A clamp holds 60 kg steel housings between two upright jaws by friction alone. This is the lining of the fixed jaw.

- It lies on a flat steel plate, 170 mm high and 218 mm long, and must leave the plate's far 48 mm bare.
- The plate has nine M5 threads in a 3 × 3 grid of 70 mm pitch, centred 85 mm from its near edge. The screws have heads 9.5 mm across and 2.8 mm high.
- Clamping force: 1,650 N at normal air pressure, 2,300 N at most.
- The two jaws together must hold three times the part's weight.
- No metal may touch the part, and machined faces must stay unmarked.
- Oil and wash water get on it; it must be replaceable with a hex key.
- Yearly need: 80, plus spares.

Three times 589 N, shared by two faces under 1,650 N, needs a friction of 1,767 / 3,300 = 0.54. Polyurethane gives about 0.6 on clean steel; oily parts need a test. It is also soft enough not to mark a machined face.

Oil can bring the friction down to about 0.2. The jaws then hold only 2 × 1,650 × 0.2 = 660 N, 1.1 times the part's weight instead of three: on oily parts the smooth pad as drawn misses the need, and the part can drop. The part's gripped faces and both pads must be wiped free of oil and dry before every lift. No oily part may be lifted unless the test shows at least 0.54.

Wiping hangs on the operator's care, so the need stays open. No soft lining surely gives 0.54 on oily steel. Grooves would drain the film faster, but the faces would stay oily. The lead engineer must choose between two changes to the clamp, and both go beyond this brief:

- A clamping force of at least 1,767 / (2 × 0.2) = 4,420 N at normal air pressure, 2.7 times the present one. Cylinders, arms and guides must be sized for it.
- A padded support under the part that bears 1,767 N. It needs room below the part, and the clamp no longer holds by friction alone. This is the safer choice, because it holds whatever the friction is.

Until one of them is built, the rule on wiping stands.

The pad is 170 mm square, the full height of the plate. Even at 2,300 N the mean pressure is only 0.08 MPa. A large face also resists the twist of an off-centre part.

The sheet is 8 mm thick. Each screw sits in a counterbore 10 mm wide and 4 mm deep. Its head lies about 1.2 mm below the surface, and 4 mm of pad stay clamped under it. Nine screws spread the shear and need no glue, so a worn pad comes off with a hex key.

The pad is routed from sheet, outline and stepped holes in one clamping. A mould would not pay at this number.

CAD program (CadQuery, mm):

```python
"""Far jaw pad, the lining of the fixed jaw.

The origin is the middle of the screw grid, 85 mm from the plate's near edge; z = 0 lies on the plate, and the counterbores open upward, toward the part.
"""

import cadquery as cq

M5_CLEAR = 5.5  # ISO metric coarse
JAW = 170
JAW_PAD_T = 8
JAW_SCREW_PITCH = 70
JAW_R = 6
PAD_BORE = 10

result = (
    cq.Workplane("XY")
    .box(JAW, JAW, JAW_PAD_T, centered=(True, True, False))
    .edges("|Z")
    .fillet(JAW_R)
    .faces(">Z")
    .workplane(origin=(0, 0, JAW_PAD_T))
    .rarray(JAW_SCREW_PITCH, JAW_SCREW_PITCH, 3, 3)
    .cboreHole(M5_CLEAR, PAD_BORE, JAW_PAD_T / 2)
)
```
